- Sets and keeps the spring force in a friction hinge, which holds up the service tray of a wafer cassette stage.
- Datum: the outer end of the disc springs at 790 N, on the hinge axis. They press on the nut with their inner edge, Ø8.2 mm.
- The pivot is stainless 17-4PH with an M8 x 0.75 thread, from 1.4 mm before the datum to 5 mm beyond it. Two flats, 6 mm apart, interrupt the thread.
- The tray's wall stands 6.35 mm beyond the datum. Its floor lies 8.5 mm from the axis and meets the wall in an R3 corner.
- The force is set between 790 and 930 N on the finished stage, and again as the hinge wears. A tool reaches the nut only from one side, through a 14 mm gap.
- The setting must not drift as the tray is opened and shut.
- 150 a year; clean, filtered air.

Access decides the shape: there is no room for a socket over the end, and a tool comes from one side only. So this is a slotted ring for a hook spanner. Outline and slots are laser cut from 5 mm phosphor bronze plate, then the thread is tapped with the ring lying flat. Bronze can be turned again and again on a stainless thread without galling. The nut is blackened.

- **Outside, Ø14 mm:** it clears the tray's R3 corner by 0.8 mm; a 16 mm ring would have next to no clearance there.
- **Height, 5 mm:** it leaves 1.35 mm to the wall. The flats leave about 54% of the thread, so 930 N / (0.54 x π x 8 x 5 mm²) = 14 MPa.
- **Four slots, 3 mm wide and 1.6 mm deep:** the spanner finds a new grip every quarter turn, and 1.4 mm of metal stays outside the thread.
- **Four M3 holes between the slots:** a brass-tipped set screw in one locks the nut without harming the pivot's thread. With only two, opposite each other, both could end up a quarter turn from the open side, out of a key's reach. The springs give 790 N over 0.6 mm, so the 0.19 mm of a quarter turn shifts the force by over 200 N, and only 140 N are allowed. With four, one always lies within an eighth turn of the open side, where a straight key reaches it by leaning along the tray's wall. All four holes take at most 28 of the thread's 68 mm², which leaves it at 23 MPa.

CAD program (CadQuery, mm):

```python
"""Friction nut. A hook spanner reaches it through the gap beside the tray's wall on the finished stage; the set screw goes in the hole nearest the opening."""

import cadquery as cq

STUD_M = 8
RING_NUT_D, RING_NUT_H, HOOK_SLOTS, HOOK_SLOT_W, HOOK_SLOT_DEEP = 14, 5, 4, 3, 1.6  # for a hook spanner 12 to 14
SMALL_M = 3  # thread of the set screw

screw_holes = (
    cq.Workplane("XZ", origin=(0, 0, RING_NUT_H / 2))
    .circle(SMALL_M / 2)
    .extrude(RING_NUT_D, both=True)
)

nut = (
    cq.Workplane("XY")
    .circle(RING_NUT_D / 2)
    .circle(STUD_M / 2)
    .extrude(RING_NUT_H)
    .polarArray(RING_NUT_D / 2, 180 / HOOK_SLOTS, 360, HOOK_SLOTS)
    .rect(2 * HOOK_SLOT_DEEP, HOOK_SLOT_W)
    .cutBlind(RING_NUT_H)
    .cut(screw_holes)
    .cut(screw_holes.rotate((0, 0, 0), (0, 0, 1), 90))  # with four, a key always reaches one
)

result = nut
```
